This part joins a drone's motor to its arm and cools the speed controller. Datum: tube axis z = 0, motor axis x = 0, hull toward -x.

- Tube: 30 mm, ending at x = -42. A second clamp half meets this part at z = 0, with M3 screws from below at x = -88, -72, -56, y = ±19.
- Motor: 74 mm across, on z = 17; 22 mm pilot, four M4 on a 32 mm circle at 45°. Its leads need a 9 mm hole at x = -27.
- Controller: 44 x 28 mm, centred, top at z = 12.6; M2.5 ears seat on z = 10 at (0, ±17.4). A 3 mm gap-filler pad lies on top.
- Cover: M3 from below at (19.5, ±18.3) and (-38.5, ±19).
- Loads: 72 N along z either way, 2.1 N m about the motor axis.
- Rain, 40 °C; used either way up. 400 a year.

Heat decides the material: the controller has to pass it to a wall that also holds the motor. In 6061 aluminium one 2 mm floor does both, and the pad is squeezed from 3 to 2.4 mm against it.

Thrust acts 72 mm from the middle screws of the clamp, so the clamp sees 5.2 N m. Three pairs of screws over 32 mm of length take that. The face stops 0.2 mm short of the joint plane, so the screws close on the tube and not on the other half.

The pocket is 40 mm wide and leaves flanks of 2.5 mm, or 1.5 mm behind the sunk panels outside. Two lugs in it carry the controller's ears. The back sweeps up to the motor at 26 mm radius, without a step. It comes down low over the pocket's two corners at the tube end, so these have a radius of 8 mm, which leaves just over 1.5 mm of wall. With the 3.3 mm of the other corners only 0.1 mm would be left there; the cutter would break through it, and rain would reach the controller. When the part hangs upside down, the pocket's floor is its lowest point, so two 2 mm drains leave there.

It is milled from two sides, the drains are drilled, and it is anodised.

The part in FreeCAD (millimetres):

```python
"""Motor mount."""

import math
import FreeCAD as App
import Part
from FreeCAD import Vector

CLEAR = {2: 2.4, 2.5: 2.9, 3: 3.4, 4: 4.5}  # clearance holes, ISO 273
TAP_DRILL = {2.5: 2.05, 3: 2.5, 4: 3.3}
TUBE_D = 30
POD_START, POD_BODY, POD_END = -96, -43, 25
POD_W, SLEEVE_R, EAR_H, SPLIT = 45, 17, 6, 0.2
CLAMP_X = (-88, -72, -56)
CLAMP_Y = 19
SCALLOP_R, RIB_TIP_R = 3.3, 1.8
SIDE_PANEL, SIDE_PANEL_DEPTH = (-16, 13), 1
BLEND_X, BLEND_R = -54, 26  # the sleeve's back sweeps up to the motor
SEAT_Z, MOUNT_FLOOR = SLEEVE_R, 2
POCKET_X, POCKET_W, POCKET_NECK, POCKET_STEP = (-34, 23), 40, 29, 14
POCKET_END_R = 8  # the two corners at the tube end, which lie close under the swept back
LUG_Z, LUG_L, LUG_Y = 10, 8, 17.4  # carry the speed controller
COVER_SCREWS, COVER_THREAD, COVER_DRILL = [(19.5, 18.3), (-38.5, 19)], 7.5, 9
LEAD_HOLE_X = -27
LEAD_HOLE_D = 9
MOUNT_DRAIN_X, MOUNT_DRAIN_D = -22, 2  # at the pocket's floor, which is the low point when the part hangs upside down
MOTOR_D = 74
BASE_PILOT_D = 22
MOTOR_PCD = 32
BOTH = (-1, 1)
FAR = 400  # longer than any cut


def ring_of(d, count, start=0):
    return [(d / 2 * math.cos(a := math.radians(start + 360 * k / count)), d / 2 * math.sin(a)) for k in range(count)]


def bores(points, d, depth):
    """Round tools that run up from z = 0."""
    return [Part.makeCylinder(d / 2, depth, Vector(x, y, 0)) for x, y in points]


def through(points, d):
    return [Part.makeCylinder(d / 2, 2 * FAR, Vector(x, y, -FAR)) for x, y in points]


CLAMP_HOLES = [(x, side * CLAMP_Y) for x in CLAMP_X for side in BOTH]
COVER_HOLES = [(x, side * y) for x, y in COVER_SCREWS for side in BOTH]
ESC_HOLES = [(0, side * LUG_Y) for side in BOTH]
MOTOR_HOLES = ring_of(MOTOR_PCD, 4, 45)


def outline(corners):
    """A flat face with square corners, each given as x, y and its rounding radius."""
    points = [Vector(x, y, 0) for x, y, r in corners]
    bends = []
    for i, (x, y, r) in enumerate(corners):
        p = points[i]
        back = (points[i - 1] - p).normalize() * r
        ahead = (points[(i + 1) % len(points)] - p).normalize() * r
        bends.append((p + back, p + (back + ahead) * (1 - math.sqrt(0.5)), p + ahead))
    edges = []
    for i, (start, middle, end) in enumerate(bends):
        if corners[i][2] > 0:
            edges.append(Part.Arc(start, middle, end).toShape())
        edges.append(Part.LineSegment(end, bends[(i + 1) % len(bends)][0]).toShape())
    return Part.Face(Part.Wire(edges))


def both_halves(half):
    return half + [(x, -y, r) for x, y, r in reversed(half)]


def side_panels():
    inner, outer = POD_W / 2 - SIDE_PANEL_DEPTH, POD_W / 2 - SIDE_PANEL_DEPTH + 2 * SCALLOP_R
    start, end = SIDE_PANEL
    panels = []
    for side in BOTH:
        face = outline([
            (start, side * inner, SCALLOP_R),
            (end, side * inner, SCALLOP_R),
            (end, side * outer, 0),
            (start, side * outer, 0),
        ])
        panels.append(face.extrude(Vector(0, 0, FAR)))
    return panels


def pod_plan():
    """Both halves of the pod from above, with ribs round the clamp screws."""
    rib = POD_W / 2 - CLAMP_Y
    valley, flank = SLEEVE_R + SPLIT, POD_W / 2
    half = [(POD_START, valley, 0)]
    for x in CLAMP_X:
        half += [
            (x - rib, valley, SCALLOP_R),
            (x - rib, flank, RIB_TIP_R),
            (x + rib, flank, RIB_TIP_R),
            (x + rib, valley, SCALLOP_R),
        ]
    half += [(POD_BODY, valley, SCALLOP_R), (POD_BODY, flank, 0), (POD_END, flank, 0)]
    return outline(both_halves(half))


EAR_ANGLE = math.atan2(EAR_H, POD_W / 2) + math.acos(SLEEVE_R / math.hypot(EAR_H, POD_W / 2))  # where the flank leaves the sleeve's round back


def over_sleeve(x):
    """Across the pod at x: all that lies over the sleeve's back and flanks."""
    y, z = SLEEVE_R * math.cos(EAR_ANGLE), SLEEVE_R * math.sin(EAR_ANGLE)
    wide, top = POD_W / 2 + 2, SLEEVE_R + BLEND_R - 1
    low = EAR_H - 2 / math.tan(EAR_ANGLE)
    back = Part.Arc(Vector(x, y, z), Vector(x, 0, SLEEVE_R), Vector(x, -y, z)).toShape()
    points = [(-y, z), (-wide, low), (-wide, top), (wide, top), (wide, low), (y, z)]
    rest = Part.makePolygon([Vector(x, a, b) for a, b in points])
    return Part.Face(Part.Wire([back] + rest.Edges))


def mount_pocket(lugs):
    wide, neck = POCKET_W / 2, POCKET_NECK / 2
    half = [(POCKET_X[0], wide, POCKET_END_R)]
    if lugs:
        half += [
            (-LUG_L / 2, wide, SCALLOP_R),
            (-LUG_L / 2, neck, 0),
            (LUG_L / 2, neck, 0),
            (LUG_L / 2, wide, SCALLOP_R),
        ]
    half += [(POCKET_STEP, wide, SCALLOP_R), (POCKET_STEP, neck, 0), (POCKET_X[1], neck, SCALLOP_R)]
    return outline(both_halves(half))


def make_motor_mount():
    """The aluminium half of the pod: tube clamp, motor seat and heat sink of the speed controller."""
    mount = pod_plan().extrude(Vector(0, 0, SEAT_Z + 8))
    mount.translate(Vector(0, 0, SPLIT))
    section = over_sleeve(BLEND_X)
    cuts = side_panels()
    cuts.append(section.extrude(Vector(-FAR, 0, 0)))
    cuts.append(section.revolve(Vector(BLEND_X, 0, SLEEVE_R + BLEND_R), Vector(0, -1, 0), 90))
    cuts.append(Part.makeCylinder((MOTOR_D + 0.6) / 2, 20, Vector(0, 0, SEAT_Z)))
    cuts.append(Part.makeCylinder(TUBE_D / 2, POCKET_X[0] + 1 - POD_START, Vector(POD_START, 0, 0), Vector(1, 0, 0)))
    cuts.append(mount_pocket(False).extrude(Vector(0, 0, LUG_Z)))
    cuts.append(mount_pocket(True).extrude(Vector(0, 0, SEAT_Z - MOUNT_FLOOR)))
    cuts += through([(0, 0)], BASE_PILOT_D + 0.1)
    cuts += through([(LEAD_HOLE_X, 0)], LEAD_HOLE_D)
    cuts += through(MOTOR_HOLES, CLEAR[4])
    cuts += through(CLAMP_HOLES, 3)
    cuts += through(ESC_HOLES, 2.5)
    cuts += bores(COVER_HOLES, TAP_DRILL[3], COVER_DRILL)
    cuts += bores(COVER_HOLES, 3, COVER_THREAD)
    drain_z = SEAT_Z - MOUNT_FLOOR - MOUNT_DRAIN_D / 2 - 0.1
    for side in BOTH:
        cuts.append(Part.makeCylinder(MOUNT_DRAIN_D / 2, POD_W - POCKET_W, Vector(MOUNT_DRAIN_X, side * POD_W / 2, drain_z), Vector(0, -side, 0)))
    for tool in cuts:
        mount = mount.cut(tool)
    return mount.removeSplitter()


result = make_motor_mount()
Part.show(result)
```
